- Job: hold a drone's folded arm beside the body during carrying and road transport. The arm goes in and comes out by hand.
- The arm is a 40 mm carbon tube, lying level along the body. A 2 mm rubber liner, glued into the clip, protects it.
- Datum: centre of the bolt pattern on the flat mounting plate. The tube's axis is 52 mm out from the plate and 33 mm above the datum at two places, 33 mm below it at the other two.
- Four M4 cap screws on a 28 mm square hold the clip; the plate is 44 mm wide.
- The arm weighs about 2.5 kg. Its hinge carries the weight; the clip stops it swinging out.
- Outdoors, with spray and fertiliser dust.
- 12,000 a year.

One shape should serve both heights. The clip is symmetrical about its middle plane, so turning it over moves the tube from 33 mm above the bolts to 33 mm below, and one mould makes all four.

It is injection moulded in PA6-GF30, stiff enough for a thin jaw yet able to spring. The jaw has a 22 mm inside radius for tube and liner, is 4 mm thick and wraps 216 degrees. With the liner in, the mouth is 2 x 20 x sin 72 = 38 mm, 2 mm less than the tube. The bare jaw's mouth is 2 x 22 x sin 72 = 41.8 mm, wider than the tube, so the liner's lips are squeezed as well as the jaw sprung, and without the liner nothing holds the arm. A worn or loose liner must be replaced before the drone travels. The mouth faces away from the body, where the arm arrives. Holding force on the road is to be tested.

A strut joins the jaw to a 44 x 42 x 4 mm foot. It is cored from both sides to a 3 mm web inside a rim, which keeps the walls even. The mould parts through that web; a slide forms the back of the foot, and its four 4.5 mm holes are drilled in a jig.

The model, in build123d:

```python
"""Arm clip."""

import math
from collections import namedtuple
from build123d import *

WALL = 3  # frame mouldings
DRAFT = 1
RIB_DRAFT = 0.6
CLEAR = {3: 3.4, 4: 4.5, 5: 5.5, 6: 6.6}  # ISO 273 clearance holes
SIDES = (1, -1)
OUT = (1, 0, 0)
CLIP_BOLTS = (28, 28)
CLIP_FOOT = (44, 42, 4)
CLIP_W = 16
CLIP_JAW = (52, 33)
JAW_R = 22
JAW_WRAP = 108
Bore = namedtuple("Bore", "at along d depth kind", defaults=["drill"])  # kind: drill, ream or tap


def polar(r, angle):
    return r * math.cos(math.radians(angle)), r * math.sin(math.radians(angle))


def slope(height, angle=DRAFT):
    return abs(height) * math.tan(math.radians(angle))


def outline(points, r=0):
    with BuildSketch() as sketch:
        Polygon(*points, align=None)
        if r:
            fillet(sketch.vertices(), r)
    return sketch.face()


def oblong(w, h, r=0, at=(0, 0)):
    return outline([(at[0] + x * w / 2, at[1] + y * h / 2) for x, y in ((-1, -1), (1, -1), (1, 1), (-1, 1))], r)


def span(x0, x1, y0, y1, r=0):
    return oblong(abs(x1 - x0), abs(y1 - y0), r, ((x0 + x1) / 2, (y0 + y1) / 2))


def disc(d, at=(0, 0)):
    return Pos(*at) * Face(Wire.make_circle(d / 2))


def pad(sketch, z0, z1, draft=0, on=Plane.XY, mode=Mode.ADD):
    """Extrudes a sketch from z0 to z1 of a plane; with draft it narrows toward z1."""
    face = Pos(Z=z0) * sketch
    face = face if face.normal_at().Z * (z1 - z0) > 0 else -face
    return extrude(on * face, amount=abs(z1 - z0), taper=draft, mode=mode)


def pocket(sketch, z0, z1, draft=0, on=Plane.XY):
    return pad(sketch, z0, z1, draft, on, Mode.SUBTRACT)


def rod(at, along, d, length):
    return Solid.make_cylinder(d / 2, length, Plane(at, z_dir=along))


def drill(bores):
    add([rod(b.at, b.along, b.d, b.depth) for b in bores], mode=Mode.SUBTRACT)


CORNERS = [(sx, sy) for sx in SIDES for sy in (-1, 1)]
LAP_HOLES = [(x * CLIP_BOLTS[0] / 2, y * CLIP_BOLTS[1] / 2) for x, y in CORNERS]


def jaw_sketch(inner, outer):
    with BuildSketch() as sketch:
        Circle(outer)
        Circle(inner, mode=Mode.SUBTRACT)
        Polygon((0, 0), polar(100, JAW_WRAP - 180), polar(100, 180 - JAW_WRAP), align=None, mode=Mode.SUBTRACT)
    return Pos(*CLIP_JAW) * sketch.face()


CLIP_BORES = [Bore((0, *at), OUT, CLEAR[4], CLIP_FOOT[2] + 1) for at in LAP_HOLES]

length, height, foot = CLIP_FOOT
strut = [(1, -16), (19, 0), (47, 8), (28, 38), (15, 21), (1, 20)]
with BuildPart() as clip:
    with BuildSketch() as profile:
        add([jaw_sketch(JAW_R, JAW_R + 4), outline(strut)])
        add(disc(2 * JAW_R, CLIP_JAW), mode=Mode.SUBTRACT)
    extrude(amount=CLIP_W / 2, taper=RIB_DRAFT)
    pad(span(-2, foot + slope(CLIP_BOLTS[0] / 2 - 3.5, RIB_DRAFT), -height / 2, height / 2), 0, length / 2, RIB_DRAFT)
    pocket(outline([(foot + 0.5, -9), (17.5, 2.8), (42, 9), (30.5, 17), (25.5, 30), (16.5, 18), (foot + 0.5, 17)], 0.9), CLIP_W / 2, WALL / 2, DRAFT)
    split(bisect_by=Plane.YZ)
    mirror(about=Plane.XY)
    drill(CLIP_BORES)

result = clip.part
```
